Two stacked plates under an instrument's table are levelled against each other by screws. Links across their edges must then lock them, so that carrying the instrument doesn't disturb the setting.

- The plates' edges are flush and upright, with a gap of 5 mm between the plates.
- Each link joins two M4 threads, one in each edge, 18 mm apart and one above the other.
- Levelling may leave the upper thread up to 1 mm higher or lower than that. The link must fit without being altered, and must not pull the plates out of level as it is tightened.
- The base lies 8 mm below the lower thread. The flat edge ends 7 mm to one side of the threads.
- The upper plate and all on it weigh about 12 kg, an estimate. Assume that one link may have to take all of it sideways.
- Hands come near it during levelling.
- 90 a year for the whole series.

A flat strap with one round hole and one slot does this. The 4.5 mm round hole fixes the lower end. The upper slot is 4.5 mm wide and 6.5 mm long, so an M4 screw can stand 1.25 mm above or below the middle, more than the 1 mm asked for. Friction under the heads then locks the height as found.

The strap measures 30 x 13 mm. Its lower end stays 2 mm off the base, and its side is 0.5 mm inside the end of the plate's flat edge.

Strength is no concern at 3 mm thick. With 120 N sideways over the 18 mm between the screws, the section through a hole sees 120 × 18 / 81 = 27 MPa, far below the yield of 304.

Stainless sheet needs no coating that the screw heads could scrape off. The outline and both openings are laser-cut in one pass. Tumbling then takes off the burrs, so that the strap lies flat and doesn't cut fingers.

CAD program (FreeCAD, mm):

```python
"""Locking strap."""

import FreeCAD as App
import Part
from FreeCAD import Vector

SIDES = (-1, 1)
CLEARANCE = {1.6: 1.8, 2: 2.4, 2.5: 2.9, 3: 3.4, 4: 4.5, 5: 5.5, 6: 6.6, 8: 9}

STRAP_W = 13
STRAP_L = 30
STRAP_T = 3
STRAP_PLAY = 2
STRAP_SCREW_D = 4

low, high = [Vector(side * 9, 0, 0) for side in SIDES]
radius = CLEARANCE[STRAP_SCREW_D] / 2

strap = Part.makeBox(STRAP_L, STRAP_W, STRAP_T, Vector(-STRAP_L / 2, -STRAP_W / 2, 0))
corners = [e for e in strap.Edges if e.BoundBox.ZLength > STRAP_T / 2]
strap = strap.makeFillet(1, corners)

hole = Part.makeCylinder(radius, STRAP_T, low)

x1 = high.x - STRAP_PLAY / 2
x2 = high.x + STRAP_PLAY / 2
outline = Part.Wire([
    Part.LineSegment(Vector(x1, radius, 0), Vector(x2, radius, 0)).toShape(),
    Part.Arc(Vector(x2, radius, 0), Vector(x2 + radius, 0, 0), Vector(x2, -radius, 0)).toShape(),
    Part.LineSegment(Vector(x2, -radius, 0), Vector(x1, -radius, 0)).toShape(),
    Part.Arc(Vector(x1, -radius, 0), Vector(x1 - radius, 0, 0), Vector(x1, radius, 0)).toShape(),
])
slot = Part.Face(outline).extrude(Vector(0, 0, STRAP_T))

result = strap.cut(hole).cut(slot)
Part.show(result)
```
